A milling spindle's front bearings are cooled by oil that flows round their housing. This part closes the oil jacket from outside. Positions run forward from the front face of the housing's flange.

- Housing: seat 119.9 mm across, ending in a flat face at 85 mm. The jacket is a recess 115 mm across, from 14 to 55 mm.
- Seals: two O-rings in the seat, at 7 and 62 mm. Their cord is 3.5 mm thick and their groove floors are 114.4 mm across. They need 15 to 25 % squeeze.
- Front cap: 130 mm across. It must seat on the housing's end face, not on this part.
- Flange screws: their counterbores begin 134 mm across and must stay open.
- Oil at 3 bar inside; flood coolant and chips outside.
- The part stays on for the spindle's life.
- 600 a year.

This is a plain tube, turned from C45, because the housing already carries the seal grooves and the jacket.

The 120 mm bore squeezes the O-rings by (114.4 + 7 − 120)/2 = 0.7 mm, or 20 %. It also leaves 0.05 mm all round on the seat, which retaining compound fills, so no screws are needed. The O-rings stand 121.4 mm across, so the bore must open wider than that at its ends. Chamfers of 1.5 mm at 45° would open it to 123 mm, but they are too steep for O-rings, which want a lead-in of 15 to 20° and can be cut as the sleeve slides on. So both chamfers are 3 mm long at 20°, with their inner edges rounded to a radius of 2 mm. They open the bore to 120 + 2 × 3 × tan 20° = 122.2 mm, so the O-rings enter, and end short of the rear O-ring at 7 mm.

Outside it is 130 mm, flush with the cap, so chips find no ledge, and it stays 2 mm clear of the screw counterbores. That makes the wall 5 mm. Oil pressure hardly loads it: 0.3 × 120/(2 × 5) = 3.6 MPa.

The length is 84.8 mm. The 0.2 mm left at the front lets the cap reach the housing. Hard chrome protects the outside from coolant and chips; the bore is masked to keep its fit.

CAD program (CadQuery, mm):

```python
"""Nose sleeve.

Z runs rearward from the spindle's nose face. The front face of the housing's flange, the brief's datum, is at Z = 114.
"""

import cadquery as cq

SLEEVE_D = 130
BARREL_D = 120
HOUSING_Z = 29
FLANGE_Z = 114
LEAD_D, LEAD_L, LEAD_R = 122.2, 3, 2  # lead-ins at 20 degrees, rounded into the bore, so that they don't cut the O-rings

SLEEVE_Z = HOUSING_Z + 0.2  # 0.2 mm short, so that the cap seats on the housing

sleeve = (
    cq.Workplane("XZ")
    .polyline([
        (SLEEVE_D / 2, SLEEVE_Z), (SLEEVE_D / 2, FLANGE_Z),
        (LEAD_D / 2, FLANGE_Z), (BARREL_D / 2, FLANGE_Z - LEAD_L),
        (BARREL_D / 2, SLEEVE_Z + LEAD_L), (LEAD_D / 2, SLEEVE_Z),
    ])
    .close()
    .revolve(360, (0, 0, 0), (0, 1, 0))
)
sleeve = sleeve.edges("%CIRCLE").edges(cq.selectors.RadiusNthSelector(-1)).chamfer(0.3)
sleeve = sleeve.edges("%CIRCLE").edges(cq.selectors.RadiusNthSelector(0)).fillet(LEAD_R)

result = sleeve
```
